Four wires pass through the hollow motor shaft of a robot's wrist joint. This part keeps them off the spinning shaft and carries the output's rotation back to a magnetic encoder ring.

Measured from its output end:
- Hub: bore Ø10.5 JS7, 9.3 mm deep, with a lip that the end rests on.
- Motor shaft: bore Ø12, from 9.8 to 83.7 mm, turning at 3,000 rpm.
- Plain bush: bore Ø11.1, from 86 to 90 mm.
- Encoder ring: bore Ø10, 5.5 mm high, its face at 93.3 mm; an M3 set screw 3.5 mm further on. The ring's 0.8 mm gap depends on that face.
- Total length 100.5 mm, with a circuit board just beyond.
- A grommet and a bush for the wires plug into Ø8 at the ends.

It turns ±175° at up to 180°/s, under almost no load. 3,000 a year.

Between wires that need Ø8 and a shaft bored Ø12, an 11 × 8 tube leaves a 1.5 mm wall and 0.5 mm of air to the shaft. Ground stainless tube comes at that size, so its outside runs in the bush as bought. 304 is also nearly non-magnetic, which suits a part inside a magnetic ring.

Only the ends are turned. The output end is Ø10.53 js6, 0.03 mm tight in the hub, and 10.3 mm long, so that the thicker part stays clear of the hub's mouth. Pressed home on the lip, it fixes the length from which the encoder's gap follows.

At the other end a Ø9.98 seat begins at 93.3 mm, and its shoulder places the ring. A flat 0.3 mm deep takes the set screw, so the ring can't creep round and the screw's burr doesn't jam it. It starts 1.5 mm behind the shoulder, which leaves a full round there to centre the ring.

The part in CadQuery (millimetres):

```python
"""Small wire tube."""

import math
import cadquery as cq

CLOSE_PLAY = 0.02
LEAD_IN = 0.4
SEAM = 6.5
RECESS = 5
FLANGE_H = RECESS + SEAM
DISC_T = 1.5
READER_H = 2.5
READER_GAP = 0.8
PILLAR_H = 16.5
SPIDER_T = 3
FRONT_FLANGE_T = 2
SPIGOT_H = 2
GEAR_PILOT = 1
SHAFT_NOSE, NOSE_GAP = 2.8, 0.5
TUBE_FLAT = 0.3
BUSH_HEAD = 1.5
HUB_COLLAR = 3
HUB_LIP = 1
TUBE_GRIP = 0.03


class JointSize:
    """Places along the barrel that follow from a module's sizes."""

    def __init__(self):
        self.flange_z = -self.front - FLANGE_H
        self.shoulder = self.gear_l - self.front
        self.plate_stop = self.shoulder + FRONT_FLANGE_T
        self.stack_z = self.plate_stop + self.bearing_w + 2.5
        self.winding_top = self.stack_z + self.stack + self.end_turn
        self.sleeve_top = self.winding_top + SPIGOT_H + 0.5
        self.deck = self.sleeve_top + self.rear_t
        self.cam_z = -self.front + GEAR_PILOT + 0.5
        self.shaft_z = self.cam_z - self.clip_collar - SHAFT_NOSE
        self.hub_h = self.shaft_z - NOSE_GAP - self.flange_z
        self.spider_z = self.deck + PILLAR_H
        self.spider_top = self.spider_z + SPIDER_T
        self.output_ring_z = self.spider_top + READER_H + READER_GAP
        self.board_z = self.spider_top + self.board_post
        self.tube_z = self.flange_z - HUB_COLLAR + HUB_LIP
        self.tube_l = self.board_z - BUSH_HEAD - self.tube_z
        self.hub_bore = self.tube_d - 0.5
        self.ring_seat_d = self.tube_d - 1


class Small(JointSize):
    """J4 to J6."""
    front = 48
    gear_l = 23.5
    stack, end_turn = 14, 4.5
    bearing_w = 5
    clip_collar = 2.4
    rear_t = 3
    tube_d, tube_bore = 11, 8
    board_post = 12


SMALL = Small()


def chamfered(points):
    """An outline of (r, z) corners; a third number breaks that corner."""
    out = []
    for k, corner in enumerate(points):
        if len(corner) == 2:
            out.append(corner)
            continue
        r, z, size = corner
        for other in (points[k - 1], points[(k + 1) % len(points)]):
            share = size / math.dist((r, z), other[:2])
            out.append((r + (other[0] - r) * share, z + (other[1] - z) * share))
    return out


def ring_seat_l(s):
    return s.tube_z + s.tube_l - s.output_ring_z


def wire_tube_outline(s):
    bore, seat, shoulder = s.tube_bore / 2, (s.ring_seat_d - CLOSE_PLAY) / 2, s.tube_l - ring_seat_l(s)
    end, held = (s.hub_bore + TUBE_GRIP) / 2, s.flange_z + s.hub_h + 1 - s.tube_z
    return [(bore, 0, 0.2), (end, 0, LEAD_IN), (end, held), (s.tube_d / 2, held + 0.5), (s.tube_d / 2, shoulder, 0.2), (seat, shoulder), (seat, s.tube_l, 0.2), (bore, s.tube_l, 0.2)]


s = SMALL

flat_l = ring_seat_l(s) - DISC_T
flat = (
    cq.Workplane("XY")
    .box(1, s.tube_d, flat_l, centered=(False, True, False))
    .translate((s.ring_seat_d / 2 - TUBE_FLAT, 0, s.tube_l - flat_l))
)

result = (
    cq.Workplane("XZ")
    .polyline(chamfered(wire_tube_outline(s)))
    .close()
    .revolve(360, (0, 0, 0), (0, 1, 0))
    .cut(flat)
)
```
